When a pool robot's pump runs, water rises through an opening in the filter basket's inlet; when it stops, the debris must stay in. This part closes that opening. The line through three studs is the datum: they are 3.2 mm thick, 60 mm apart, and get 6 mm heads melted on after fitting. The opening is 154 mm wide, centred on the studs, and reaches from 4.5 to 32.5 mm behind them. It must swing up by 70° in the stream, thousands of times, in chlorinated water, and when shut carry wet debris pressing with 0.4 kPa. 30,000 a year.

A sheet that bends needs no hinge, pin or spring, so this is a plain strip of EPDM, die-cut. EPDM stands chlorine and stays supple, and it is heavier than water, so it sinks shut.

It measures 160 × 42 mm. That covers the opening with 3 mm to spare at the sides and the rear, enough to rest on the rim and stop debris.

Thickness is the compromise: thin bends easily, thick carries the load. At 1.5 mm the flap spans the 28 mm opening and sags about 2 mm under 0.4 kPa, taking 5 MPa for the rubber, so its edge stays on the rim. Three 3.4 mm holes slip over the studs, and the 6 mm heads then cover them well. The holes lie 6.5 mm from the front edge, so they don't tear out. Corners are rounded to 4 mm.

CAD program (FreeCAD, mm):

```python
"""Inlet flap, lying shut. The origin is the middle of its underside, 14.5 behind the line through the studs; y runs rearward and z up."""

import FreeCAD as App
import Part
from FreeCAD import Vector

INTAKE_Y = 182
FLAP_T = 1.5
BASKET_Y = 222
FLAP_PEGS = [(x, INTAKE_Y - BASKET_Y - 15.5) for x in (-60, 0, 60)]
INLET_FLAP, INLET_FLAP_HOLES = (160, 42), [(x, y - (INTAKE_Y - BASKET_Y - 1)) for x, y in FLAP_PEGS]

length, width = INLET_FLAP
flap = Part.makeBox(length, width, FLAP_T, Vector(-length / 2, -width / 2, 0))
corners = [e for e in flap.Edges if abs(e.Length - FLAP_T) < 1e-6]
flap = flap.makeFillet(4, corners)

holes = [Part.makeCylinder(1.7, FLAP_T + 2, Vector(x, y, -1)) for x, y in INLET_FLAP_HOLES]
flap = flap.cut(holes)

result = flap
Part.show(result)
```
